Eight leaning side panels form the upper module of an indoor test vehicle, which is lifted off by hand for access, and each panel needs its bottom edge covered against knocks. On the panel's outer face, measured from the middle of the seam line, the panel begins 4.5 mm up the slope. The face is 238.2 mm wide to each side at the seam and narrows by 8.2 degrees at each side. Corner caps cover the first 27 mm from each corner line. On two faces, tabs 36 mm wide are bonded to the piece to bridge the seam. It carries no flight load; eight are needed a year.

This is a cover that also gives the tabs a firm face, so a flat strip of 0.6 mm 5052 aluminium is enough. It is laser-cut, painted and bonded to the panel's skin, with no screws to go through the foam behind.

The strip runs from 3 to 15 mm up the slope. It starts 1.5 mm below the panel, so its edge stands proud of the thin skin's and takes a knock first.

Its ends follow the 8.2 degree slant of the panel's sides. The lower edge is 418 mm long and the upper 415 mm, which leaves a little over 1 mm to each corner cap. Strip and caps can then be bonded in any order without trimming.

The model, in CadQuery:

```python
"""Rim strip."""

import math
import cadquery as cq

APOTHEM, CROWN_APOTHEM = 575, 440
SEAM_Z = 660
CROWN_Z = 1025
RIM_H = 17
RIM_GAP = 29
STRIP_T = 0.6
sin, tan = (lambda a, f=f: f(math.radians(a)) for f in (math.sin, math.tan))
HALF = 22.5
LEAN = math.degrees(math.atan2(APOTHEM - CROWN_APOTHEM, CROWN_Z - SEAM_Z))
SKEW = math.degrees(math.atan(sin(LEAN) * tan(HALF)))  # of an upper panel's side
FACE_HALF = APOTHEM * tan(HALF)


def trapezoid(half, low, high):
    """Between two heights of the slope, with sides parallel to an upper panel's; half: at the lower one."""
    top = half - (high - low) * tan(SKEW)
    return cq.Workplane("XY").polyline([(-half, low), (half, low), (top, high), (-top, high)]).close()


result = trapezoid(FACE_HALF - RIM_GAP, 3, RIM_H - 2).extrude(STRIP_T)
```
